- Holds down the left half of a depth camera on a rover, and carries one end of a circuit board behind it.
- Datum: middle of the wheel axle; x to the right, y rearward, z up, mm.
- Camera: bar 25 high and 35 deep, from z 23 and y -10, 150 g, resting on a deck.
- Support: upright face at y 25.2, with M3 inserts at x -35, z 10 and -11.
- A USB hub lies behind, y 39 to 65, z -7 to 7; the screws must stay in reach.
- Board: M2.5 screws at x -43.5, z 18.5 and 48.5, on 2 mm spacers, front face at y 32.
- On top: a fixing point for a light cover, at x -35, y 0.5, z 58, for a 2.9 mm tapping screw.
- In a fall the camera pulls up with 65 N. Up to 40 °C. Two a year.

One bent arm can do all three jobs: an upright against the support, then forward over the camera. At two a year it is printed, and PLA is stiff and stands 40 °C.

The upright is 13 x 4.8 mm, which puts its back at y 30, just where the board's spacers need it. An ear widens it to x -47.5 for the two M2.5 inserts. The screws into the support sit above and below the hub, so a driver passes it.

The arm is 4.5 mm thick and reaches to y -6, most of the way over the camera. With 65 N at the camera's middle, 18 mm from the bend, it sees about 26 MPa, and the upright about 35 at its upper screw hole, where PLA bears about 50 along its layers. It is therefore printed on its side, so the layers run round the bend; printed upright, it would split there.

An 11 mm stud on the arm rises to z 58 with a 2.3 mm pilot hole for the cover's screw.

The part in build123d (millimetres):

```python
"""Left clamp."""

import functools
from build123d import *

M3_CLEAR = 3.4
BOARD_BOTTOM = 15
BOARD_SCREW_X = 43.5
BOARD_SCREW_Z = (18.5, 48.5)
BAR_H = 25
BAR_DEEP = 35
BAR_FRONT = -10
BAR_PLAY = 0.2
DECK_Z = 23
TAPPER_PILOT = 2.3
M25_INSERT = 3.5
ARM_X, ARM_T, ARM_FRONT, EAR_X, CLAMP_T, STUD_D, STUD_TOP = (28.5, 41.5), 4.5, -6, 47.5, 4.8, 11, 58
CLAMP_SCREW_Z = (10, -11)  # above and below the USB hub
BACK_Y = BAR_FRONT + BAR_DEEP + BAR_PLAY
ARM_MID = sum(ARM_X) / 2
DOWN = (Align.CENTER, Align.CENTER, Align.MAX)
CUT = Mode.SUBTRACT


def rear(x, y, z, turn=0):
    """A place whose z looks rearward, along +y."""
    return Plane((x, y, z), (-1, 0, 0), (0, 1, 0)).location * Rot(0, 0, turn)


def block(xs, ys, zs, mode=Mode.ADD):
    with Locations(tuple(sum(span) / 2 for span in (xs, ys, zs))):
        Box(*(abs(b - a) for a, b in (xs, ys, zs)), mode=mode)


def bore(d, depth):
    Cylinder(d / 2, depth, align=DOWN, mode=CUT)


@functools.cache
def make_right_clamp():
    under, back = DECK_Z + BAR_H, BACK_Y + CLAMP_T
    with BuildPart() as clamp:
        block(ARM_X, (BACK_Y, back), (CLAMP_SCREW_Z[1] - 5, under + ARM_T))
        block((ARM_X[0], EAR_X), (BACK_Y, back), (BOARD_BOTTOM, under + ARM_T))
        block(ARM_X, (ARM_FRONT, back), (under, under + ARM_T))
        with Locations((ARM_MID, ARM_FRONT + STUD_D / 2 + 1, STUD_TOP)):  # the stud for the cover's screw
            Cylinder(STUD_D / 2, STUD_TOP - under, align=DOWN)
            bore(TAPPER_PILOT, STUD_TOP - under - 3)
        with Locations(*[rear(ARM_MID, back, z) for z in CLAMP_SCREW_Z]):
            bore(M3_CLEAR, CLAMP_T)
        with Locations(*[rear(BOARD_SCREW_X, back, z) for z in BOARD_SCREW_Z]):
            bore(M25_INSERT, CLAMP_T)
    return clamp.part


with BuildPart() as clamp:
    add(make_right_clamp())
    mirror(about=Plane.YZ, mode=Mode.REPLACE)

result = clamp.part
```
